A cart's steered fork must stop at 60° to each side. The fork also springs up and down, and the stop must work at every height. This part turns with the fork and meets ears on a plate fixed to the frame.

Datum: the steering axis and the top of the fork's crown, at ride height.
- The crown is a 12 mm steel plate.
- The stop plate is 6 mm thick, its underside 97 mm above the crown. Its ears meet this part 62 mm from the axis and can be cut to suit its width.
- The fork drops by 25 mm and rises by 6 mm.
- A coil spring with its seats fills a radius of 40 mm round the axis; the stop plate's disc has a radius of 45 mm.
- Worst load: a rider pulling 200 N on the handlebar's end, 0.33 m out.
- 50 a year, in dust.

A pull of 200 N at 0.33 m makes 66 N m, or 1.06 kN at 62 mm from the axis. The worst height is full droop, when the stop plate's middle is 125 mm above the crown: the peg bends by 133 N m at its root.

A 20 mm round bar has 785 mm³ of section modulus, which gives 169 MPa. A 16 mm bar would see about 330 MPa, close to the yield of S355. So it is 20 mm, in S355.

The length is 12 + 97 + 6 + 25 = 140 mm. It starts flush with the crown's underside and at full droop ends level with the stop plate's top, so the whole edge still bears. Its inner side is 52 mm from the axis, 7 mm clear of the disc.

A round bar meets both ears alike and needs only two saw cuts. It is welded into a hole in the crown, then coated.

The part in CadQuery (millimetres):

```python
"""Lock peg. x points up; the origin lies on the peg's own axis, 62 mm from the steering axis, level with the crown's underside."""

import cadquery as cq

DROOP = 25
CROWN_Z = 264
CROWN = 12
STEERER_COLLAR = (37, 8)
HEAD_BEARING_Z = CROWN_Z + CROWN + STEERER_COLLAR[1]
SPRING_FITTED = 85
SPRING_Z = HEAD_BEARING_Z + 1
SPRING_GUIDE = (3, 13)
PEG_D = 20
LOCK_PLATE = 6
LOCK_PLATE_Z = SPRING_Z + SPRING_FITTED + SPRING_GUIDE[0]

result = (
    cq.Workplane("YZ")
    .circle(PEG_D / 2)
    .extrude(LOCK_PLATE_Z + LOCK_PLATE + DROOP - CROWN_Z)
)
```
